A pool cleaner weighs only about 5 N under water, yet must grip wet tile and vinyl. It runs on two endless tracks; design one.

- Front wheel: 40 grooves, pitch radius 63.66 mm. Rear wheel: 20 grooves, pitch radius 31.83 mm. Axles are 338.5 mm apart and fixed, with no tensioner.
- Grooves are 10 mm apart on the pitch line, 4.7 mm deep from a rim 1.5 mm inside it, at least 6.7 mm wide at that rim and 4 mm at the bottom, and lie 162 to 192 mm from the machine's centre plane.
- Inboard, the rear wheel's flange ends at 161.6 mm. Outboard, a fixed cover inside the loop starts at 193 mm and stays 3.1 mm inside the pitch line.
- The axles are 68.7 and 36.8 mm above the floor.
- Pull: 71 N when the drive stalls with both tracks held, and up to 142 N if this one jams alone.
- The owner's service shop changes it by hand.
- Chlorinated or salt water, sun; 120,000 a year.

With fixed axles the track itself must supply the tension, so it is elastic: TPU of 95 Shore A, in a polyether grade that resists water. The path is 980 mm long, which takes 98 cogs. The track is moulded endless and 0.7 % short. A band of 34 x 3 mm then pulls with 102 x 0.007 x 42 MPa = 30 N in each run, and it can still be stretched on by hand.

It is moulded in its running shape, two arcs and two straights. The cogs are 4.3 mm high, taper toward their tips and end 191.6 mm out. They bear on the cover's edge before the track can walk off, while the band passes over it.

Outside, a tread bar 3.5 mm high stands over every second cog, which makes up the axles' height over the floor. The 30 N is a new track's pull; it falls in use, as TPU relaxes under a steady stretch and swells a little in water. Even on a new track one run goes slack at the 71 N stall pull, and more so at the 142 N of a single jam. So cog jumping needs a test up to 142 N, with new tracks and with ones aged on their wheels in warm pool water.

The part in CadQuery (millimetres):

```python
"""Track. Endless track at its free length, short of its path by TRACK_STRETCH: it is stretched over the wheels, and so is drawn into them."""

import math
import cadquery as cq


def polar(radius, angle):
    return radius * math.cos(math.radians(angle)), radius * math.sin(math.radians(angle))


TRACK_PITCH = 10
TRACK_TEETH = 98
FRONT_TEETH = 40
REAR_TEETH = 20
TRACK_BAND = 3
TREAD_HIGH = 3.5
COG_HIGH = 4.3
TRACK_STRETCH = 0.007  # 7 mm on its length, and about 30 N in each run
TRACK_IN = 162
TRACK_OUT = 196
COG_OUT = 191
FRONT_R = FRONT_TEETH * TRACK_PITCH / math.tau
REAR_R = REAR_TEETH * TRACK_PITCH / math.tau
FRONT_X = 152
REAR_X = -185
FRONT_Z = FRONT_R + TRACK_BAND / 2 + TREAD_HIGH
REAR_Z = REAR_R + TRACK_BAND / 2 + TREAD_HIGH
WHEELBASE = math.hypot(FRONT_X - REAR_X, FRONT_Z - REAR_Z)


def level(z):
    return cq.Workplane("XY", origin=(0, 0, z))


def teardrop(front, rear, z=0):
    """Two arcs round the axles and their tangents, with the rear axle at the origin."""
    angle = math.degrees(math.acos((rear - front) / WHEELBASE))
    big_x, big_y = polar(front, angle)
    big_x += WHEELBASE
    small_x, small_y = polar(rear, angle)
    return (
        level(z)
        .moveTo(small_x, small_y)
        .lineTo(big_x, big_y)
        .threePointArc((WHEELBASE + front, 0), (big_x, -big_y))
        .lineTo(small_x, -small_y)
        .threePointArc((-rear, 0), (small_x, small_y))
        .close()
    )


def track_place(k):
    """The place of cog k on the pitch line, x pointing outward."""
    wrap = math.acos((REAR_R - FRONT_R) / WHEELBASE)
    run = WHEELBASE * math.sin(wrap)
    length = 2 * (FRONT_R * wrap + run + REAR_R * (math.pi - wrap))
    way = 1 if k <= TRACK_TEETH / 2 else -1
    s = min(k, TRACK_TEETH - k) * length / TRACK_TEETH
    straight = min(max(s - FRONT_R * wrap, 0), run)
    turn = math.degrees(min(s / FRONT_R, wrap) + max(s - FRONT_R * wrap - run, 0) / REAR_R)
    if straight == run:
        x, y = polar(REAR_R, turn)
    else:
        (ax, ay), (bx, by) = polar(FRONT_R, turn), polar(straight, turn + 90)
        x, y = WHEELBASE + ax + bx, ay + by
    return cq.Location(cq.Vector(x, way * y, 0), cq.Vector(0, 0, 1), way * turn)


def teeth(points, height, spots):
    """One tooth profile, extruded from TRACK_IN at each of the spots."""
    tooth = cq.Workplane("XY").polyline(points).close().extrude(height).val()
    return level(TRACK_IN).pushPoints(spots).eachpoint(lambda loc: tooth.moved(loc), True)


# A round ring is the usual moulding; this one has its running shape, and its pull holds the bends flat as they travel
half, places = TRACK_BAND / 2, [track_place(k) for k in range(TRACK_TEETH)]
width = TRACK_OUT - TRACK_IN
treads = teeth(
    [(0, -4), (half + TREAD_HIGH, -1.2), (half + TREAD_HIGH, 1.2), (0, 4)],
    width,
    places[1::2],
)
cogs = teeth(
    [(-half - COG_HIGH, -1.4), (-0.5, -2.9), (-0.5, 2.9), (-half - COG_HIGH, 1.4)],
    COG_OUT + 0.6 - TRACK_IN,
    places,
)
track = (
    teardrop(FRONT_R + half, REAR_R + half, TRACK_IN)
    .extrude(width)
    .union(treads)
    .cut(teardrop(FRONT_R - half, REAR_R - half, TRACK_IN).extrude(width))
    .union(cogs)
)

about = cq.Vector((WHEELBASE + FRONT_R - REAR_R) / 2, 0, COG_OUT + 0.6)
free = track.val().translate(about * -1).scale(1 / (1 + TRACK_STRETCH)).translate(about)

result = cq.Workplane(obj=free)
```
